- Carries a servo motor's rotor and drives the customer's pinion. Datum: mounting flange face, plus toward the tip.
- Drive end: plain, 35 +0.010/0, from +4 to +79.
- Lip seal for a 40 mm shaft, −5 to +3.
- Front bearing, bore 40, −28 to −10; it fixes the shaft both ways, with a DIN 471 circlip in front.
- Rotor core, bore 48, grips from −158 to −88 and is shrunk on from the front. Its end recesses are 76 wide.
- Rear bearing, bore 30, −237 to −221.
- Encoder coupling, bore 8, −243 to −238, pressed on.
- Loads: 2,060 N across the tip, 980 N along, 100 N m, 2,000 rpm.
- 4,000 a year.

Every seat is round, so the shaft is turned from C45 bar and the fits are ground between centre holes in both ends. C45 also hardens where the seal runs.

Bending is highest at the step from 35 to 40: 2,060 × 75 / 4,209 = 37 MPa. The circlip groove has 35, which its sharp corners may treble; C45 stands that.

Diameters fall away from the core in both directions, so each part slides on from its own end. The core stops on a 54 collar, 8 long, and grips with 0.05 of interference. The body beside it is 47, which gives the front bearing its shoulder. Ahead of that bearing the groove is 37.5 × 1.85; the 980 N presses its wall with only 6 MPa.

The rear bearing stops on a 38 shoulder. Run-outs 2 wide and 0.3 deep let the grinding wheel reach the shoulders of both bearings and the core. The tail is an 8.035 stub for the coupling.

The model, in build123d:

```python
"""Shaft."""

import math
from build123d import *

FRONT_BEARING = (40, 80, 18)  # 6208: bore, outside, width
FRONT_BEARING_AT = -10  # its front face
FRONT_BEARING_REAR = FRONT_BEARING_AT - FRONT_BEARING[2]
REAR_BEARING = (30, 62, 16)  # 6206
REAR_BEARING_AT = -221  # its front face
SHEETS, SHEET_T = 340, 0.5
STACK_FRONT, STACK_L = -38, SHEETS * SHEET_T
STACK_REAR = STACK_FRONT - STACK_L
CORE_BORE_D = 48
CORE_RECESS_DEEP = 50
SHAFT_D, SHAFT_TIP, SHAFT_USABLE = 35.005, 79, 75  # 35 +0.010/0, plain
BEARING_FIT, SHRINK_FIT, PRESS_FIT = 0.01, 0.05, 0.035  # interference on the diameter
SHAFT_BODY_D, COLLAR_D, COLLAR_L, ABUTMENT_D, ABUTMENT_L = 47, 54, 8, 38, 20
CLIP_GROOVE_D = 37.5
CLIP_GROOVE_W = 1.85
UNDERCUT_W, UNDERCUT_DEEP = 2, 0.3  # run-out for the grinding wheel
CENTRE_D = 6  # 60 degree centre hole
FORK_SEAT = REAR_BEARING_AT - REAR_BEARING[2] - 1
FORK_BORE_D = 8
FORK_H = 5


def chamfered(points):
    """A profile of (r, z) points; a third number cuts that corner off by so much."""
    out = []
    for k, (r, z, *cut) in enumerate(points):
        for other in (points[k - 1], points[(k + 1) % len(points)]) if cut else ():
            share = cut[0] / math.dist((r, z), other[:2])
            out.append((r + (other[0] - r) * share, z + (other[1] - z) * share))
        if not cut:
            out.append((r, z))
    return out


def half_section(points):
    """The face that is revolved about z."""
    return Face(Wire.make_polygon([(r, 0, z) for r, z in chamfered(points)]))


def undercut(r, shoulder, way):
    """A grinding run-out at a shoulder; the seat lies on the side that way points to."""
    points = [(r, shoulder + way * UNDERCUT_W), (r - UNDERCUT_DEEP, shoulder + way * UNDERCUT_W), (r - UNDERCUT_DEEP, shoulder)]
    return points[::way]


SHOULDER_AT = SHAFT_TIP - SHAFT_USABLE
CORE_SEAT = (STACK_FRONT - CORE_RECESS_DEEP, STACK_REAR + CORE_RECESS_DEEP)
FRONT_JOURNAL, REAR_JOURNAL = (FRONT_BEARING[0] + BEARING_FIT) / 2, (REAR_BEARING[0] + BEARING_FIT) / 2
CORE_JOURNAL, STUB = (CORE_BORE_D + SHRINK_FIT) / 2, (FORK_BORE_D + PRESS_FIT) / 2
SHAFT_END = FORK_SEAT - FORK_H
SHAFT_PROFILE = [
    (0, SHAFT_TIP - CENTRE_D / 2 * math.sqrt(3)), (CENTRE_D / 2, SHAFT_TIP), (SHAFT_D / 2, SHAFT_TIP, 1), (SHAFT_D / 2, SHOULDER_AT, 0.6), (FRONT_JOURNAL, SHOULDER_AT, 1),
    (FRONT_JOURNAL, FRONT_BEARING_AT + CLIP_GROOVE_W), (CLIP_GROOVE_D / 2, FRONT_BEARING_AT + CLIP_GROOVE_W), (CLIP_GROOVE_D / 2, FRONT_BEARING_AT), (FRONT_JOURNAL, FRONT_BEARING_AT),
    *undercut(FRONT_JOURNAL, FRONT_BEARING_REAR, 1), (SHAFT_BODY_D / 2, FRONT_BEARING_REAR, 0.3), (SHAFT_BODY_D / 2, CORE_SEAT[0] + 2), (CORE_JOURNAL, CORE_SEAT[0]),
    *undercut(CORE_JOURNAL, CORE_SEAT[1], 1), (COLLAR_D / 2, CORE_SEAT[1], 0.3), (COLLAR_D / 2, CORE_SEAT[1] - COLLAR_L), (SHAFT_BODY_D / 2, CORE_SEAT[1] - COLLAR_L - 4),
    (SHAFT_BODY_D / 2, REAR_BEARING_AT + ABUTMENT_L + 5), (ABUTMENT_D / 2, REAR_BEARING_AT + ABUTMENT_L), (ABUTMENT_D / 2, REAR_BEARING_AT, 0.3),
    *undercut(REAR_JOURNAL, REAR_BEARING_AT, -1), (REAR_JOURNAL, FORK_SEAT, 0.8), (STUB, FORK_SEAT), (STUB, SHAFT_END, 0.4), (CENTRE_D / 4, SHAFT_END), (0, SHAFT_END + CENTRE_D / 4 * math.sqrt(3))]

with BuildPart() as shaft:
    revolve(half_section(SHAFT_PROFILE), Axis.Z)

result = shaft.part
```
